- Base plate of a small quadcopter's body. Datum: middle of its underside, x/y in mm.
- Hood around it: inside 217.2 × 111.2, corners R9.6; M3 from below at ±101/±47. Its corner blocks stand on the plate beyond x ±96.5.
- On top, M3: tube saddles ±17.5/±27 and ±17.5/±45; posts 58/±46; circuit board −66 and −27/−13 and 45; fan 11 and 43/±16.
- M2.5: receivers 30/±27, 30/±45, 44.5/−27, 44.5/−45.
- Air openings, 36 across: 27/0, −46.5/16.
- Socket 8.2 × 15.6 at 44.5/34.5, M2.5 at y ±11 from it.
- Battery bay, 0.5 kg: collar 51.4 × 82.4 enters at 78/0; M3 from below at 71 and 89/±46.5, no access above.
- Tether: M16 socket −58/−34; M6 eye −8/0, pulled down with 60 N.
- Drain spouts, 8 across: −99/±25.
- Free height along the sides: 14.3.
- Tube collars fill slots in the hood's long sides within x ±19: 110.8 between them at the plate's level.
- Rotors shake it at 49–69 Hz, outdoors. 150 a year.

The plate has to hold many units in place and stay stiff although the battery opening takes most of its width. I cut it from 2 mm 5052 sheet, which bends without cracking, and anodise it.

Beside the battery opening only narrow strips remain. Flat, they would have about 18 mm⁴ of stiffness together. Folding both long edges up to 14 mm raises that to about 1,760 mm⁴. The flanges are 192 mm long, so they end just before the hood's corner blocks, and the inside bend radius is 2 mm.

The tether eye sits between the saddles. 60 N over the 54 mm between their inner screws gives 810 N mm. The metal between the two air openings, less the eye's hole, is about 40 mm wide there, so it sees about 30 MPa.

The battery bay's holes are 4.25 mm, +0.08/0, for self-clinching nuts, because no spanner gets in above. The shank of an M3 nut measures up to 4.22 mm, so a 4.2 mm hole would be up to 0.02 mm too tight. Other M3 holes are 3.4 mm. The outline clears the hood by 0.3 mm, but the tube collars by only 0.1 mm, so the folded width of 110.6 mm may come out 0.2 mm over at most. Past the flanges' ends the long edges stop 4.3 mm short of the hood, under its corner blocks. Holes close to the bends are drilled after folding, so they stay round.

The part in FreeCAD (millimetres):

```python
"""Floor deck."""

import math

import FreeCAD as App
import Part
from FreeCAD import Vector

BOTH = (-1, 1)
CLEAR = {2.5: 2.9, 3: 3.4, 4: 4.5, 6: 6.6}
CLINCH_D = 4.25  # hole of an M3 self-clinching nut, +0.08/0


def corners(x, y, at=(0, 0)):
    return [(at[0] + i * x, at[1] + j * y) for i in BOTH for j in BOTH]


BOX_X = 111
BOX_Y = 58
BOX_LOW = 96
BOX_CORNER = 12
BOX_WALL = 2.4
BOX_PLAY = 0.3
BOX_SCREWS = corners(101, 47)
COLLAR_IN = 51
BAY_X = 78
BAY_L = 53
BAY_W = 84
BAY_WALL = 2
BAY_ROOM = (BAY_L - 2 * BAY_WALL, BAY_W - 2 * BAY_WALL)
LINER_T = 1.2
BAY_SCREWS = corners(9, 46.5, (BAY_X + 2, 0))
DECK_T, DECK_BEND, FLANGE_X, FLANGE_TOP = 2, 2, 96, 110  # the floor's flanges lift its first mode far above the rotors' 49 to 69 Hz
DECK_TOP, DECK_X, DECK_Y = BOX_LOW + DECK_T, BOX_X - BOX_WALL - BOX_PLAY, BOX_Y - BOX_WALL - BOX_PLAY
DECK_FLAT = DECK_Y - DECK_T - DECK_BEND
SADDLE_W = 30
SADDLE_AT, SADDLE_HOLES = COLLAR_IN - SADDLE_W / 2, corners(17.5, 9)
SADDLE_SCREWS = [(x, s * SADDLE_AT + y) for s in BOTH for x, y in SADDLE_HOLES]
PILLARS = [(58, s * 46) for s in BOTH]
BOARD_AT = (-46.5, 16)
BOARD_HOLES = corners(19.5, 29)
BOARD_SCREWS = [(BOARD_AT[0] + x, BOARD_AT[1] + y) for x, y in BOARD_HOLES]
XT60 = (15.6, 8.2, 24)
TETHER_AT = (-58, -34)
EYE_X = -8
ARMING_AT = (44.5, 34.5)
ARMING_HOLES = [(0, -11), (0, 11)]
OUTLET_FAN_PITCH = 32
SPOUTS = [(-99, s * 25) for s in BOTH]
SPOUT_D = 8
VENT_X = 27
VENT_HOLE = 36
UNIT_HOLES = [(0, -9), (0, 9)]
RADIO_AT, RECEIVER_AT, STOP_RECEIVER_AT = UNITS = (30, -36), (44.5, -36), (30, 36)


def rounded_plate(x, y, radius, at=(0, 0)):
    plate = Part.makeBox(x, y, DECK_T, Vector(at[0] - x / 2, at[1] - y / 2, 0))
    return plate.makeFillet(radius, [e for e in plate.Edges if e.BoundBox.ZLength > DECK_T / 2])


deck = rounded_plate(2 * DECK_X, 2 * DECK_Y, BOX_CORNER - BOX_X + DECK_X)
deck = deck.common(Part.makeBox(2 * BOX_X, 2 * DECK_FLAT, DECK_T, Vector(-BOX_X, -DECK_FLAT, 0)))

openings = [
    rounded_plate(*(size + 2 * (LINER_T + BOX_PLAY) for size in BAY_ROOM), 2, (BAY_X, 0)),
    rounded_plate(XT60[1] + 2 * BOX_PLAY, XT60[0] + 2 * BOX_PLAY, 0.5, ARMING_AT),
]
units = [(at[0] + x, at[1] + y) for at in UNITS for x, y in UNIT_HOLES] + [(ARMING_AT[0] + x, ARMING_AT[1] + y) for x, y in ARMING_HOLES]
fan = corners(OUTLET_FAN_PITCH / 2, OUTLET_FAN_PITCH / 2, (VENT_X, 0))
for d, places in ((CLEAR[3], BOX_SCREWS + SADDLE_SCREWS + PILLARS + BOARD_SCREWS + fan), (CLEAR[2.5], units), (CLINCH_D, BAY_SCREWS), (16.2, [TETHER_AT]),
                  (CLEAR[6], [(EYE_X, 0)]), (VENT_HOLE, [(VENT_X, 0), BOARD_AT]), (SPOUT_D + 2 * BOX_PLAY, SPOUTS)):
    for x, y in places:
        openings.append(Part.makeCylinder(d / 2, DECK_T, Vector(x, y, 0)))
deck = deck.cut(openings)


def at_flange(y, z):
    return Vector(-FLANGE_X, y, z)


def bend_middle(radius):
    reach = radius * math.sqrt(0.5)
    return at_flange(DECK_FLAT + reach, bend_z - reach)


bend_z = DECK_T + DECK_BEND
flange_z = bend_z + FLANGE_TOP - DECK_TOP - DECK_BEND
outer_low, outer_bend, outer_top = at_flange(DECK_FLAT, 0), at_flange(DECK_Y, bend_z), at_flange(DECK_Y, flange_z)
inner_low, inner_bend, inner_top = at_flange(DECK_FLAT, DECK_T), at_flange(DECK_Y - DECK_T, bend_z), at_flange(DECK_Y - DECK_T, flange_z)
profile = Part.Wire([
    Part.Arc(outer_low, bend_middle(DECK_T + DECK_BEND), outer_bend).toShape(),
    Part.LineSegment(outer_bend, outer_top).toShape(),
    Part.LineSegment(outer_top, inner_top).toShape(),
    Part.LineSegment(inner_top, inner_bend).toShape(),
    Part.Arc(inner_bend, bend_middle(DECK_BEND), inner_low).toShape(),
    Part.LineSegment(inner_low, outer_low).toShape(),
])
flange = Part.Face(profile).extrude(Vector(2 * FLANGE_X, 0, 0))
deck = deck.fuse([flange, flange.mirror(Vector(0, 0, 0), Vector(0, 1, 0))]).removeSplitter()

result = deck
Part.show(result)
```
